A control box has a round service hatch, 250 mm wide, in its flat steel roof, and this piece closes it. Concentric with the hatch, six M4 threads are spaced evenly on a 270 mm circle, and two carrying handles leave 292 mm between their bows and, from 41 mm off the middle, 288 mm between their feet. Staff should be able to see the drives' lamps without opening the box, whose air may reach 47 °C. Forty are wanted each year for indoor use.

The lamps decide the material: clear acrylic, laser cut from 5 mm sheet, which leaves a clean edge and needs no tooling for forty a year.

A 290 mm disc just fits between the handles and overlaps the hatch by 20 mm all round. The screws sit in the middle of that rim, with a little over 7 mm of acrylic outside each hole.

Acrylic expands far more than the steel roof. From 20 to 47 °C the 270 mm circle grows by 270 × 0.00007 × 27 = 0.5 mm, or about 0.25 mm at each screw. I make the holes 5.5 mm for M4 screws, which gives 0.75 mm each way, so the disc can move and doesn't crack at its holes.

With no hinge, the lid lifts straight off and leaves the whole hatch free.

CAD program (OpenSCAD, mm):

```openscad
// Box lid.

$fn = 96;

WINDOW_D = 290;
WINDOW_T = 5;
WINDOW_CIRCLE = 270;
WINDOW_SCREWS = 6;
WINDOW_HOLE = 5.5;
eps = 0.01;

// Places its children evenly on a bolt circle.
module ring(diameter, count, start = 0) {
    for (k = [0 : count - 1])
        rotate([0, 0, start + 360 * k / count])
            translate([diameter / 2, 0, 0])
                children();
}

difference() {
    cylinder(d = WINDOW_D, h = WINDOW_T, $fn = 360);
    ring(WINDOW_CIRCLE, WINDOW_SCREWS, 30)
        translate([0, 0, -eps])
            cylinder(d = WINDOW_HOLE, h = WINDOW_T + 2 * eps);
}
```
